A switchboard's earthing switch pushes a steel slide into the truck of a circuit breaker, where it locks the racking screw. We need the inner guide for that slide. Distances are from the truck's middle plane and down from the underside of the truck's 3 mm steel tray.

- The slide's tail is 12 thick and 10 high, with its centre 17.5 down. It moves 18 across the truck, and its outer end runs in the tray's side at 300.
- The tray's sides end 30 down, and the guide may reach 1 below them.
- At rest the slide's shoulder, which is taller than the tail, stops against the guide at 192.
- A return spring round the tail, 20 outside and 16.8 inside, sits on the guide's outer face at 198. It presses with 21 N at rest and 43 N with the slide in.
- Someone forcing the locked crank with 25 N m loads the guide with about 240 N, up or down.
- Dry indoor use; 1,200 a year.

The guide has three jobs: it steers the tail, stops the shoulder and seats the spring. One flat plate does all three, 6 thick to fill the space from 192 to 198. It is laser-cut from S235, which welds readily to the tray and can be zinc plated with it.

The slot is 12.5 × 10.5, which leaves the tail 0.25 on every side. Its diagonal is 16.3, less than the spring's inside diameter of 16.8, so the spring's end lies on metal all round and can't catch in a corner.

The plate is 30.5 wide and 31 high. That leaves 9 of metal beside the slot and 8.25 below it, enough to carry the whole of the spring's 20 mm ring. The top edge is straight and meets the tray over its full width for the weld. The 240 N comes from 25 N m over the 105 between the two guides, and is small for these sections.

CAD program (FreeCAD, mm):

```python
"""Slide guide. The origin is the slot's middle on the outer face, at 198; X runs along the truck, Y toward its middle plane, Z up.

TRAY_BOTTOM, TRAY_TOP and SLIDE_Z are heights above the lowest point of the truck's wheels.
"""

import FreeCAD as App
import Part
from FreeCAD import Vector

TRAY_BOTTOM = 17
TRAY_TOP = 50
TRAY_T = 3
UNDER_TRAY = TRAY_TOP - TRAY_T
SLIDE_Z = 29.5
SLIDE_T = 12
SLIDE_TAIL = 10
SLIDE_SLOT = (SLIDE_T + 0.5, SLIDE_TAIL + 0.5)
BAR_GUIDE_T = 6

slot = SLIDE_SLOT
z = SLIDE_Z

half, low = (size / 2 + 9 for size in slot)
low = min(low, z - TRAY_BOTTOM + 1)

part = Part.makeBox(2 * half, BAR_GUIDE_T, UNDER_TRAY - z + low, Vector(-half, 0, -low))
bottom_corners = [
    e for e in part.Edges
    if abs(abs(e.CenterOfMass.x) - half) < 1e-6 and abs(e.CenterOfMass.z + low) < 1e-6
]
part = part.makeFillet(5, bottom_corners)
part = part.cut(Part.makeBox(slot[0], BAR_GUIDE_T + 2, slot[1], Vector(-slot[0] / 2, -1, -slot[1] / 2)))

result = part
Part.show(result)
```
